A torsion spring in the left knee hub helps to straighten the leg of a wearable frame. Draw it as it sits at 97° of bend.

- The ring pocket has radii of 12.9 and 17.2 mm and is 23.3 mm long, shared by the two halves.
- Each half has a tangential slot that takes a straight leg up to 15 mm long. The leg's tip bears on the slot's flat outer wall, 17 mm from the axis.
- The knee moves from −10° to 165°. Seen from outside, the outer half turns anticlockwise as it bends. At −10°, the point where the coil runs out into the outer half's slot lies 128.5° anticlockwise of the one for the inner half's slot.
- At least 1.45 N m at 90° and 1.95 N m at 150°. No more than 0.5 N m when straight, so it can be assembled by hand.
- Endless walking, and 3,000 full crouches.
- Rain and sand.
- 40 a year.

The pocket is small for this torque, so I use square wire, 2.4 mm across. It is stainless spring steel 301, because of the rain. Free, the coil has a mean radius of 15.6 and 7.27 turns, which is seven whole turns and 98.5°, about 723 mm of working wire: 193,000 × 2.4⁴ / 12 / 723 = 738 N mm a radian, or 12.9 a degree.

With 30° of preload at the −10° stop it gives about 0.35 N m there, 0.47 when straight, 1.6 at 90° and 2.3 at 150°. Round wire of that size would give 0.9 at 90° and fail.

It is wound right-handed, so bending tightens it. At 97° the radius is 14.8, and neighbouring turns stand 0.3 apart. Both legs are straight, 14.5 long.

At full bend, 2.5 N m gives 2,500 / (2.4³ / 6) = 1,085 MPa. The wire must therefore be spring-hard and stress-relieved after coiling. Full-depth life is limited and still to be tested.

The model, in CadQuery:

```python
"""Left knee spring."""

import math
import cadquery as cq

FIXED = 0.2


class Coil:
    """A torsion spring of square wire with straight tangential legs. Wound up, it keeps its wire and its height, and so gets narrower."""

    def __init__(self, wire, radius, turns, high, sunk, preload, leg):
        self.wire = wire  # across its flats
        self.radius = radius  # free
        self.turns = turns  # in the middle of the joint's range
        self.high = high  # from leg to leg; the coils never touch
        self.sunk = sunk  # into the axle's half
        self.preload = preload  # degrees at the start of the joint's range
        self.leg = leg

    @property
    def foot(self):  # the middle of the lower leg
        return FIXED + self.wire / 2 - self.sunk


KNEE_COIL = Coil(2.4, 15.6, 7.6, 20.5, 11.6, 30, 14.5)  # hip and knee straighten the leg in a crouch, and bear on the boot through the struts
COIL_PLAY = 0.4  # round the free coil and inside the fully wound one
POSE = 97
LIMITS = (-10, 165)  # Lugs in grooves, or faces of the two links, end each range


def wrap(angle):
    """Degrees round the coil from one leg's slot to the other's, at an angle of the joint."""
    return 360 * KNEE_COIL.turns + angle - sum(LIMITS) / 2


def coil_radius(angle):
    free_wrap = wrap(LIMITS[0]) - KNEE_COIL.preload
    return round(KNEE_COIL.radius * free_wrap / wrap(angle), 2)


def slack(angle):
    """Degrees that each leg turns back in its slot, until its tip bears on the outer wall."""
    coil = KNEE_COIL
    r, wall = coil_radius(angle) + coil.wire / 2, coil.radius + coil.wire / 2 + COIL_PLAY - FIXED
    return round(math.degrees(math.asin(wall / math.hypot(r, coil.leg)) - math.atan2(r, coil.leg)), 1)


def spring_wound(angle):
    """Degrees of coil, radius and pitch of a spring as it sits."""
    wound = wrap(angle) - 2 * slack(angle)
    return wound, coil_radius(angle), KNEE_COIL.high * 360 / wound


def spring_path(angle):
    """The wire from the tip of the leg in the axle's half to the other tip, as a right-hand spring."""
    coil, (wound, r, pitch) = KNEE_COIL, spring_wound(angle)
    arcs = math.ceil(wound / 360)
    arc = cq.Wire.makeHelix(pitch, coil.high / arcs, r).Edges()[0]
    helix = [
        arc.moved(cq.Location((0, 0, coil.foot + coil.high * k / arcs), (0, 0, 1), wound * k / arcs))
        for k in range(arcs)
    ]
    lower, upper = (
        cq.Edge.makeLine(cq.Vector(r, 0, z), cq.Vector(r, y, z))
        if y > 0
        else cq.Edge.makeLine(cq.Vector(r, y, z), cq.Vector(r, 0, z))
        for y, z in ((-coil.leg, coil.foot), (coil.leg, coil.foot + coil.high))
    )
    return cq.Wire.assembleEdges([lower, *helix, upper.moved(cq.Location((0, 0, 0), (0, 0, 1), wound))])


path, wire = spring_path(POSE), KNEE_COIL.wire
start = (coil_radius(POSE), -KNEE_COIL.leg, KNEE_COIL.foot)

result = (
    cq.Workplane(cq.Plane(origin=start, xDir=(0, 0, 1), normal=(0, 1, 0)))
    .rect(wire, wire)
    .sweep(path, isFrenet=True, transition="transformed")
)
```
